A technician lowers a gel film into a staining bath by this grip, which also closes the slot and may go in either way round. Measure from the slot's centre, heights from the level seat on which the grip rests. The slot is 143 x 28 mm with round ends; the cover's surface is about 3 mm above the seat. Below the seat, everything must pass an opening 130 x 21.5 mm. Two stainless rods, 12 x 6 mm, hang at 52 mm left and right; they end 7.3 mm above the seat and have a 3 mm cross hole 6.7 mm below it. During a run a 4 mm bolt comes in from the left, 5 mm behind the centre and 13.7 mm down. A switch on the right, 5 mm behind the centre at the same height, looks for a 4 x 10 mm magnet. Acid, buffer and 75 °C air are normal. We need 400 a year.

To work either way round, both ends must be alike under a half turn. Each end therefore gets a tongue with an eye for the bolt on one side of the centre line, and a magnet on the other.

I mould it in polypropylene for the acid and the heat. The grip is a hollow arch with 2.5 mm walls, about 141 x 26 mm at its foot and narrowing upwards, so it fills the slot with 0.7 to 1.1 mm all round. It rises 22 mm above the seat, about 19 mm of it above the cover, enough for wet gloved fingers.

Sockets underneath take the rods, each held by a 3 mm cross pin. The bolt's eye is 5.5 mm, which allows for play in how the grip sits. Tongues and ribs are sloped at the bottom to find the opening. The magnets go up into blind posts. A rim turned in by heat staking would hold them, but would leave a 3 mm hole under each magnet, through which acid would reach it. So a polypropylene disc, 4 mm across and 0.8 mm thick, is put in under each magnet and welded to the post all round. Cross holes are drilled in a jig.

CAD program (CadQuery, mm):

```python
"""Handle. The slot's centre is at x = y = 0, the back is +y, and the seat is at z = 188.7, not at 0."""

from math import radians, tan
import cadquery as cq

TOP_Z = 192
DRAFT = 1
SEAM_DRAFT = 0.6
HANDLE, HANDLE_FOOT, HANDLE_TOP, ARCH = (142, 27), 186, 211, 170
SEAT_Z = 188.7
HOLDER_EYE = (5, 175)
MAGNETS, MAGNET_D, MAGNET_L, MAGNET_Z = [(s * 61, s * HOLDER_EYE[0]) for s in (1, -1)], 4, 10, HOLDER_EYE[1] - 1
ROD_X = 52
ROD = (12, 6, 128)
GATE_Z = 68


def lean(height, angle=DRAFT):
    return abs(height) * tan(radians(angle))


def pad(at, size, z0, z1, taper=0, r=0):
    """A block that narrows by taper on its way from z0 to z1."""
    ends = []
    for z, less in ((z0, 0), (z1, lean(z1 - z0, taper))):
        s = cq.Sketch().rect(size[0] - 2 * less, size[1] - 2 * less)
        if r:
            s = s.vertices().fillet(r - less).reset()
        ends.append(s.moved(cq.Location(cq.Vector(at[0], at[1], z))))
    return cq.Workplane("XY").placeSketch(*ends).loft(ruled=True)


def post(at, d, z0, z1, taper):
    """A round post that narrows by taper on its way from z0 to z1."""
    way = cq.Vector(0, 0, 1 if z1 > z0 else -1)
    return cq.Solid.makeCone(d / 2, d / 2 - lean(z1 - z0, taper), abs(z1 - z0), cq.Vector(at[0], at[1], z0), way)


def half_space(at, way):
    """All that lies ahead of a plane."""
    return cq.Workplane(cq.Plane(origin=at, normal=way)).rect(600, 600).extrude(600)


SOCKET_Z = 178
CROSS_PIN_Z = 182


def arch(inset=0):
    body = (
        cq.Workplane("XY", origin=(0, 0, HANDLE_FOOT))
        .slot2D(HANDLE[0] - 2 * inset, HANDLE[1] - 2 * inset)
        .extrude(30, taper=6)
    )
    curve = (
        cq.Workplane("XZ", origin=(0, 20, HANDLE_TOP - ARCH))
        .circle(ARCH - inset)
        .extrude(40)
    )
    return body.intersect(curve).faces("%CYLINDER").edges().fillet(6 - inset)


groove = pad((0, 0), (2.5, 40), 180, 220, taper=-DRAFT).cut(arch(1))
outside = pad((0, 0), (160, 40), TOP_Z, 220).cut(arch(1.8))

end = (
    pad((-63, 4.8), (2.6, 10), 205, 164, taper=SEAM_DRAFT)  # the bolt's tongue
    .union(pad((-61.3, 1), (6, 2.4), 205, 156, taper=SEAM_DRAFT))  # rib
    # both are sloped to lead into the slot
    .intersect(half_space((-64, 0, 163), (3, 0, 2)))
    .intersect(half_space((-63, 10, 172), (0, -4, 3)))
    .union(pad((-ROD_X, 0), (ROD[0] + 4, ROD[1] + 4), SOCKET_Z, 205, taper=-SEAM_DRAFT, r=2))
    .union(cq.Workplane(obj=post(MAGNETS[1], 7, 205, MAGNET_Z - 0.8, SEAM_DRAFT)))
    .cut(cq.Workplane(obj=post(MAGNETS[1], MAGNET_D - 0.3, MAGNET_Z - 0.8, 205, SEAM_DRAFT)))
    .cut(pad((-ROD_X, 0), ROD, GATE_Z + ROD[2], SOCKET_Z, taper=-SEAM_DRAFT))
    .cut(pad((-ROD_X, 0), (ROD[0] - 2, ROD[1] - 1), GATE_Z + ROD[2], 205, taper=DRAFT))
    .cut(outside)
)

handle = (
    arch()
    .cut(arch(2.5))
    .cut(groove)
    .intersect(half_space((0, 0, SEAT_Z), (0, 0, 1)))
    .union(end)
    .union(end.rotate((0, 0, 0), (0, 0, 1), 180))
)

# Holes that are drilled afterwards, in a jig.
cross_pins = (
    cq.Workplane("XZ", origin=(0, 6, 0))
    .pushPoints([(-ROD_X, CROSS_PIN_Z), (ROD_X, CROSS_PIN_Z)])
    .circle(3 / 2)
    .extrude(12)
)
magnet_holes = (
    cq.Workplane("XY", origin=(0, 0, MAGNET_Z - 0.8))
    .pushPoints(MAGNETS)
    .circle((MAGNET_D + 0.1) / 2)
    .extrude(MAGNET_L + 0.8)
)
handle = handle.cut(cross_pins).cut(magnet_holes)
for s in (-1, 1):
    eye = (
        cq.Workplane("YZ", origin=(-s * 64.5, s * HOLDER_EYE[0], HOLDER_EYE[1]))
        .circle(5.5 / 2)
        .extrude(s * 3.5)
    )
    handle = handle.cut(eye)

# Discs that close the posts under the magnets, drawn 1 mm wider to take in the weld.
discs = (
    cq.Workplane("XY", origin=(0, 0, MAGNET_Z - 0.8))
    .pushPoints(MAGNETS)
    .circle((MAGNET_D + 1) / 2)
    .extrude(0.8)
)

result = handle.union(discs)
```
